On a washing robot's track drive, a 15 mm shaft turns at 50 rpm and leaves its housing through a 20 × 32 × 7 lip seal. We need the part that fills the shaft between the outer bearing and the pulley's hub. Measured from the bearing's face, the hub starts at 12 mm, and the seal lies from 0.5 to 7.5 mm. The bearing's inner ring is 20.4 mm across, and a screw in the shaft's end clamps hub, this part and ring together. Water and grit reach the seal from outside, and nothing may creep in along the shaft either. Two per robot, 200 a year.

Two leak paths have to be shut: under the lip, and along the shaft. The lip needs a round surface that doesn't rust, so this is a stainless 304 sleeve, 20 mm across and 12 mm long. It is turned and bored in one chucking, so that the running surface is true to the bore. Turning leaves a fine spiral, though, and as the track runs both ways, that would carry water under the lip in one of them. The running surface is therefore plunge-ground on a mandrel, without feed along the sleeve, to 20 mm and Ra 0.2 to 0.8 µm. When the lip has worn a groove, only the sleeve and the seal are replaced, not the shaft.

The bore is 15.1 mm, an easy slide over the shaft, which would let water through. A recess at the bearing's end, 16.6 mm across and 1.3 mm deep, therefore holds a 15 × 1 O-ring. It leaves 0.8 mm for the 1 mm cord, a squeeze of 20%. The outer edges have 0.4 mm chamfers, which don't protect the lip: they start at 19.2 mm, and the lip of a 20 mm seal needs a lead-in from about 18 mm. So the sleeve goes onto the shaft before the seal. The seal is then greased, slid on from the hub's side over a smooth thimble that tapers from 18 mm up to 20 mm at the sleeve, and pressed into the housing. The thimble comes off before the hub goes on.

CAD program (OpenSCAD, mm):

```openscad
// Drive sleeve. The lip seal runs on it, and an O-ring in its recess shuts the way along the shaft.

$fn = 96;

SHAFT_D = 15;
SLEEVE_D = 20;
SLEEVE_L = 12;
CORD_SEAT_D = 16.6;
CORD_SEAT_L = 1.3;

function point(c) = [c[0] / 2, c[1]];
function toward(a, b, distance) = a + (b - a) * distance / norm(b - a);

// The half section of a turned piece from [diameter, z] corners; a third number chamfers that corner.
module half_section(corners) {
    n = len(corners);
    polygon([
        for (i = [0 : n - 1])
            let (
                c = corners[i],
                p = point(c),
                before = point(corners[(i + n - 1) % n]),
                after = point(corners[(i + 1) % n])
            )
            each len(c) == 3 ? [toward(p, before, c[2]), toward(p, after, c[2])] : [p]
    ]);
}

bore = SHAFT_D + 0.1;

rotate_extrude()
    half_section([
        [CORD_SEAT_D, 0, 0.2],
        [SLEEVE_D, 0, 0.4],
        [SLEEVE_D, SLEEVE_L, 0.4],
        [bore, SLEEVE_L, 0.3],
        [bore, CORD_SEAT_L],
        [CORD_SEAT_D, CORD_SEAT_L]
    ]);
```
